Cooling air enters an instrument through slots in its floor and must not stray into the space behind, where a tower moves over open samples; an upright partition is wanted there, 1,000 a year. It stands between walls 329 mm apart, which have 21 mm wide, 1.5 mm thick lips on the floor, and under a deck 100 mm above the floor. Measured backward from the slots' rear ends, the deck's flat underside ends at 9 mm, M4 threads in the floor lie at 18.5 mm, 49 and 249 mm from the left wall, the tower and its cables pass at 9 mm from 58 mm up, and a sensor on the floor begins at 29 mm; shocks in transport reach 20 g.

This is a screen against moving air, with almost no load, so one piece of 1.52 mm 5052-H32 sheet with a single bend is enough. In a 20 g shock the upright's 0.13 kg pulls with 26 N about 51 mm above the floor, and the bend sees 26 × 51/(281 × 1.52²/6) = 12 MPa.

The sheet stands 6 mm behind the slots, still under the flat of the deck. It is 328 mm wide and ends 99.5 mm above the floor. That leaves 0.5 mm at each side and at the top: little air passes, and the sheet goes in without scraping.

The foot turns backward, since a forward one would cover part of the slots. It is 18 mm deep, which takes in the screws and ends almost 4 mm before the sensor. It is also only 281 mm long, so that it lies flat on the floor between the walls' lips, with 3 mm to spare at each. Beyond the foot the upright's lower edge stays 3 mm above the floor, and so clears the lips by 1.5 mm. These two openings add some 80 mm² to the 260 mm² of the 0.5 mm gaps; all together are about 1% of the passage, which is still little.

CAD program (OpenSCAD, mm):

```openscad
// Bulkhead. It shuts the cooling air under the deck off from the tower and the samples.
// It is drawn where it stands in the instrument: y = 0 is the instrument's back and +y points backward,
// so the slots' rear ends lie at y = -111; z = 0 is the surface under its feet, and the floor's top is at FLOOR.

$fn = 96;
eps = 0.01;

CLEAR_4 = 4.5;
SHEET = 1.52;
BEND = 2 * SHEET;  // outer radius of a bend

FOOT_H = 12;
BASE_T = 6.35;
FLOOR = FOOT_H + BASE_T;
WALL_X = [-189, 140];
DECK_Z = FLOOR + 100;

// ends of the upright and of its foot; the foot's depth and its screws, from the upright's rear face
DUCT_X = [WALL_X[0] + 0.5, WALL_X[1] - 0.5];
DUCT_FEET = [-165, 116];
DUCT_FOOT = 18;
DUCT_SCREW_X = [-140, 60];
DUCT_SCREW_IN = 11;

BULKHEAD_Y = -105;
DUCT_SCREWS = [for (x = DUCT_SCREW_X) [x, BULKHEAD_Y + SHEET + DUCT_SCREW_IN]];

module drill(places, d, depth) {
    for (p = places)
        translate([p[0], p[1], p[2] - depth - eps])
            cylinder(d = d, h = depth + 2 * eps);
}

// A quarter of a bend, from the upright sheet down to its foot.
function bend(r) = [
    for (a = [180 : 360 / $fn : 270]) [BEND + r * cos(a), BEND + r * sin(a)]
];

// The upright sheet and its foot, seen along x.
module section(height) {
    inner = bend(BEND - SHEET);
    polygon(concat(
        [[0, height]],
        bend(BEND),
        [[SHEET + DUCT_FOOT, 0], [SHEET + DUCT_FOOT, SHEET]],
        [for (i = [len(inner) - 1 : -1 : 0]) inner[i]],
        [[SHEET, height]]
    ));
}

// Clears the bend and the foot between two places along x.
module foot_end(from, to) {
    translate([from, BULKHEAD_Y - 1, FLOOR - 1])
        cube([to - from, SHEET + DUCT_FOOT + 2, BEND + 1]);
}

module bulkhead() {
    difference() {
        translate([DUCT_X[0], BULKHEAD_Y, FLOOR])
            rotate([90, 0, 90])
                linear_extrude(DUCT_X[1] - DUCT_X[0])
                    section(DECK_Z - 0.5 - FLOOR);

        // the foot ends short of the walls' lips
        foot_end(DUCT_X[0] - 1, DUCT_FEET[0]);
        foot_end(DUCT_FEET[1], DUCT_X[1] + 1);

        drill([for (p = DUCT_SCREWS) [p[0], p[1], FLOOR + SHEET]], CLEAR_4, SHEET);
    }
}

bulkhead();
```
